- Guides a file of brackets out across a vibratory bowl's rim. A bracket on its side is 17 mm high.
- Datum: point P, 32 mm from the bowl's axis towards -43°. Angles are about P, anticlockwise from above; heights are above the bench. Feed is clockwise.
- At 137° the bowl's inner guiding wall ends; its outer face is 231 mm from P. No edge may face the feed.
- Lanes, with their outer edge 231 mm from P: from 137° to 76° rising from 372.8 to 376.1, then to 51.5° level at 370, underside 368. After that a narrow ramp falls away.
- A stay touches the outer face at 49°, up to height 388.
- A counterweight below reaches 357. The machine may be 450 high.
- Shaken about ±0.5 mm at 95 Hz.
- Neighbours: stainless 304.
- 120 a year.

The file should drift outward without a corner, so the wall is one arc about P with an inner radius of 231 mm. At 137° it just touches the outer face of the wall before it. It starts 1° earlier, outside that wall, so brackets step outward past an end and never run into one.

Its top is at 402.5 mm along the first lane. At 74.5°, just after the lane steps down, it drops to 397 and then falls to 394. Along both lanes it stands at least 25 mm above their outer edge, 8 mm more than a bracket on its side.

The lower edge, at 364.5, passes 3.5 mm below the second lane's underside, which leaves a corner to weld from below, and clears the counterweight by 7.5 mm. The wall runs on to 27.5°, beside the ramp, and its last top corner is bevelled.

Laser cutting makes the stepped edge and rolling the arc, in 1.9 mm stainless 304 like the lanes.

The part in FreeCAD (millimetres):

```python
"""Flare wall. Laps outside the rim wall, so that no edge faces the feed, and leads the file out across the rim.

The origin is on the bowl's axis, level with the wall's lower edge, 364.5 mm above the bench; FLARE_CENTRE is point P.
"""

import math
import FreeCAD as App
import Part
from FreeCAD import Vector

SHEET = 1.9
WALL_IN = 197.1
WALL_R = WALL_IN + SHEET
OUTLET_START = 137
FLARE_OFFSET, FLARE_ANGLES, FLARE_TOP, FLARE_Z = 32, (OUTLET_START + 1, 27.5), 402.5, 364.5
FLARE_IN = WALL_R + FLARE_OFFSET
FLARE_STEP, FLARE_STEP_TOP, FLARE_END_TOP = 74.5, 397, 394


def polar(r, angle, centre=Vector(0, 0, 0)):
    return centre + Vector(r * math.cos(math.radians(angle)), r * math.sin(math.radians(angle)), 0)


def facing(angle, r=0, z=0, centre=Vector(0, 0, 0)):
    """An upright plane that looks outward: x anticlockwise, y up."""
    turn = App.Rotation(Vector(0, 0, 1), angle + 90) * App.Rotation(Vector(1, 0, 0), 90)
    return App.Placement(polar(r, angle, centre) + Vector(0, 0, z), turn)


FLARE_CENTRE = polar(-FLARE_OFFSET, OUTLET_START)


def sector(inner, outer, start, end, centre=Vector(0, 0, 0)):
    """Part of a ring."""
    angles = (start, (start + end) / 2, end)
    a, b, c = [polar(inner, angle, centre) for angle in angles]
    d, e, f = [polar(outer, angle, centre) for angle in angles]
    return Part.Face(Part.Wire([
        Part.Arc(a, b, c).toShape(),
        Part.LineSegment(c, f).toShape(),
        Part.Arc(f, e, d).toShape(),
        Part.LineSegment(d, a).toShape(),
    ]))


def trim(shape, plane, *points, reach=15):
    """Cuts a corner off a rolled strip, square to the strip."""
    corners = [Vector(x, y, -reach) for x, y in points]
    corner = Part.Face(Part.makePolygon(corners + corners[:1])).extrude(Vector(0, 0, 2 * reach))
    corner.Placement = plane
    return shape.cut(corner)


end = FLARE_ANGLES[1]
run = (FLARE_IN + SHEET) * math.sin(math.radians(FLARE_STEP - end)) + 1
wall = sector(FLARE_IN, FLARE_IN + SHEET, *FLARE_ANGLES, FLARE_CENTRE).extrude(Vector(0, 0, FLARE_TOP - FLARE_Z))
wall = trim(wall, facing(FLARE_STEP, FLARE_IN, -FLARE_Z, FLARE_CENTRE),
            (2.5, FLARE_TOP), (0, FLARE_TOP - 2), (0, FLARE_STEP_TOP), (-run, FLARE_END_TOP), (-run, FLARE_TOP), reach=90)
wall = trim(wall, facing(end, FLARE_IN, FLARE_END_TOP - FLARE_Z, FLARE_CENTRE), (-1, 1), (7, 1), (-1, -6))

result = wall
Part.show(result)
```
